A keyed hub on a servo motor's shaft must sit at a fixed height. This part holds it there while a screw in the shaft's end clamps the stack.

- Shaft: 14 mm in diameter, with a shoulder 17 mm across that ends 4 mm from the motor's mounting face.
- Hub: 22 mm across, its lower end 11 mm from the same face. Its bore has a 0.5 mm chamfer.
- The keyway starts 12.5 mm from that face.
- Clamping force about 6 kN from an M5 screw. The stack turns at up to 4,500 rpm.
- Two in each robot, 300 a year.

The gap from shoulder to hub is 11 − 4 = 7 mm, so that is the length, and the two ends must be parallel or the hub will sit crooked. It is a plain ring turned and parted off from free-cutting steel bar in one chucking.

The bore is 14.2 mm, which slides over the shaft freely; the hub is centred by its own bore. The outside is 19 mm, wider than the shoulder, so that more of the hub's face is supported. The tightest contact is on the shoulder: between the bore's chamfer at 14.8 mm and the shoulder's edge at 17 mm there are 55 mm². With 6 kN that is about 110 MPa, which the steel carries without setting. All four edges have a 0.3 mm chamfer, so no burr lifts an end. It stops short of the keyway and needs no slot.

CAD program (build123d, mm):

```python
"""Hub spacer.

z = 0 is the end on the shaft's shoulder, 4 mm from the motor's mounting face; +z runs toward the hub.
HUB_SPAN counts from the reducer's mounting face, which lies MOTOR_SEAT (21 mm) along the shaft from the motor's.
"""

from build123d import *

EDGE = 0.3
SEAT_T = 7
HUB_SPAN = (-10, 9.5)
HUB_SPACER_D = 19
ADAPTER_H = 14
MOTOR_SEAT = SEAT_T + ADAPTER_H
FLANGE_60 = dict(side=60, flange=7, pilot=50, pilot_h=3, pcd=70, screw=5, holes=4, shaft=14, shoulder=17, rotor=28, stator=50)
SHAFT_SHOULDER = 4


def half_section(*corners):
    """Half of a turned piece, from corners (diameter, z) or (diameter, z, chamfer)."""
    spots, points = [Vector(c[0] / 2, c[1]) for c in corners], []
    for k, corner in enumerate(corners):
        near = (spots[k - 1], spots[(k + 1) % len(spots)])
        points += [spots[k] + (other - spots[k]).normalized() * corner[2] for other in near] if len(corner) > 2 else [spots[k]]
    return Plane.XZ * Face(Wire.make_polygon(points))


length, bore = MOTOR_SEAT + HUB_SPAN[0] - SHAFT_SHOULDER, FLANGE_60["shaft"] + 0.2
with BuildPart() as spacer:
    revolve(half_section((bore, 0, EDGE), (HUB_SPACER_D, 0, EDGE), (HUB_SPACER_D, length, EDGE), (bore, length, EDGE)), Axis.Z)

result = spacer.part
```
